Design the bearing for a rocking leg on a wooden robot. The leg's hub is wood, 19 mm long, with a 4.5 mm bore. It rocks ±11° about an M3 bolt that runs between two beech posts, one at each end of the hub. The bolt's lock nut is drawn tight, yet the leg must stay free and the posts must not be bent. The posts are glued in after the leg is threaded between them, so your parts set their distance, about 20 mm.

Load across the bolt is 15 N in walking and up to 60 N when a foot is held, and it acts 3.5 mm beyond one end of the hub. On one of the two hubs up to 90 N can act instead, 7.5 mm inside the other end. Nothing wooden may rub on thread or post. There are two hubs in a robot and 30 robots a year.

The bolt's clamping has to go through something stiff that the leg can turn on. Two flanged bushes do this, one from each end, meeting inside the hub. Each has a body 9.6 mm long, so the pair is 19.2 mm against a 19 mm hub and the leg keeps 0.2 mm of end play however tight the nut is. A single sleeve could have only one flange and still pass through the hub.

The flanges are 7 mm across and 0.5 mm thick. They spread the clamping on the posts and act as the leg's washers.

Outside, the body is 4.4 mm, 0.1 mm free in the hub. The bore is 3.1 mm for the M3 bolt, which leaves a 0.65 mm wall. Brass turns cleanly at that thickness and runs dry on wood. At stall the load lies beyond the hub, so the nearer bush carries 60 x 17.8/9.6 = 111 N, or 111/(4.4 x 9.6) = 2.6 N/mm², which is low. The 90 N lie within the hub and put less on either bush. A 0.2 mm chamfer leads the body in.

CAD program (build123d, mm):

```python
"""Middle bush."""

from build123d import *

STRIP_T = 3
PLAY = 0.1  # end play between a pivot and what keeps it on
FLANGE_T, LEAD_IN = 0.5, 0.2  # of all bushes, whose flanges are the pivots' washers
LIFT_Y = 31
BUSH_BORE = 3.1
BUSH_FLANGE = 7
LEVER_R = 10
BALL_STAND = 3.5
ROD_Y = LIFT_Y - LEVER_R
CRANK_REAR = ROD_Y - BALL_STAND
MIDDLE_BORE = 4.5  # the leg turns on two brass bushes, which meet in the middle and take the bolt's pull off the posts
MIDDLE_BUSH_L = (STRIP_T / 2 + CRANK_REAR) / 2 + PLAY


def tube(outside, bore, length):
    with BuildPart() as piece:
        with BuildSketch():
            Circle(outside / 2)
            Circle(bore / 2, mode=Mode.SUBTRACT)
        extrude(amount=length)
    return piece.part


def flanged_bush(bore, outside, length, flange):
    """The flange's outer face on z = 0, the body upward."""
    with BuildPart() as bush:
        add(tube(flange, bore, FLANGE_T))
        add(tube(outside, bore, FLANGE_T + length))
        chamfer(bush.edges().group_by(Axis.Z)[-1].sort_by(SortBy.RADIUS)[-1], LEAD_IN)
    return bush.part


MIDDLE_BUSH = (BUSH_BORE, MIDDLE_BORE - PLAY, MIDDLE_BUSH_L, BUSH_FLANGE)

result = flanged_bush(*MIDDLE_BUSH)
```
